- Right-hand upright of the portal by which a vacuum sheet lifter hangs. Its inside is also part of the vacuum reservoir.
- Datum: centre of the foot; X outward, Y to the back, Z up.
- Foot: stands on the flat top of a 90 mm square sleeve, 100 mm long in X.
- Top: meets a horizontal bar, 80 mm square with a 4 mm wall, whose underside is at Z 248 and top at Z 328. The corner must be open inside.
- Two threaded bosses, 21.8 mm across, enter from the back: one for a hose at Z 60, one for a drain as low as it can be welded.
- Load: 4.4 kN of tension, and up to 570 N m of bending at the top corner.
- Inside pressure down to 0.9 bar below atmosphere; no leaks.
- Workshop air, some condensed water inside.
- 200 a year.

The leg has to carry load and hold vacuum, so a closed tube does both. I take S355 square tube, 80 x 4 mm, to match the bar that it meets.

Bending of 570 N m on a section modulus of about 28 cm³ gives 20 MPa, and the tension adds 4 MPa. The vacuum bends the flat walls by about 16 MPa. Strength is ample; the wall mainly suits airtight welding.

The top is sawn at 45 degrees, 288 mm up at the centre line. The two bores then run into each other and one weld closes the corner. The foot is sawn square and is closed by the sleeve below it.

Two 22 mm holes in the back wall take the bosses with 0.1 mm a side. The drain is at 16 mm, which leaves 5 mm of wall beneath its hole for the weld. The hose hole is at 60 mm, 44 mm above the drain, which leaves room for water to collect below it.

The part in build123d (millimetres):

```python
"""Port leg."""

from build123d import *

SHEET_T = 6
LIP_Z = SHEET_T
BEAM, BEAM_WALL, BEAM_R = 80, 4, 6
BEAM_Z = LIP_Z + 222
BEAM_TOP, BEAM_UNDER = BEAM_Z + BEAM / 2, BEAM_Z - BEAM / 2
PORTAL_H = 334
PORTAL_TOP = BEAM_TOP + PORTAL_H
SLEEVE = 90
SLEEVE_WALL = 4
SLEEVE_Z = BEAM_UNDER - SLEEVE_WALL + SLEEVE / 2  # the beam lies on the sleeve's floor
LEG_FOOT = SLEEVE_Z + SLEEVE / 2
LEG_L = PORTAL_TOP - BEAM / 2 - LEG_FOOT  # to the middle of the mitre
BOSS_HOLE = 22
TANK_PORT_Z = 60
DRAIN_Z = 16  # a drain plug at the foot of each leg
DOWN = (Align.CENTER, Align.CENTER, Align.MAX)


def tube_section(w, h, wall, r):
    with BuildSketch() as section:
        RectangleRounded(w, h, r)
        RectangleRounded(w - 2 * wall, h - 2 * wall, r - wall, mode=Mode.SUBTRACT)
    return section.sketch


def toward(at, way):
    """A place whose z axis points that way."""
    return Plane(origin=at, z_dir=way).location


with BuildPart() as leg:
    extrude(tube_section(BEAM, BEAM, BEAM_WALL, BEAM_R), LEG_L + BEAM)
    split(bisect_by=Plane(origin=(0, 0, LEG_L), z_dir=(-1, 0, 1)), keep=Keep.BOTTOM)
    with Locations(*[toward((0, BEAM / 2, z), (0, 1, 0)) for z in (DRAIN_Z, TANK_PORT_Z)]):
        Cylinder(BOSS_HOLE / 2, BEAM_WALL, align=DOWN, mode=Mode.SUBTRACT)

result = leg.part
```
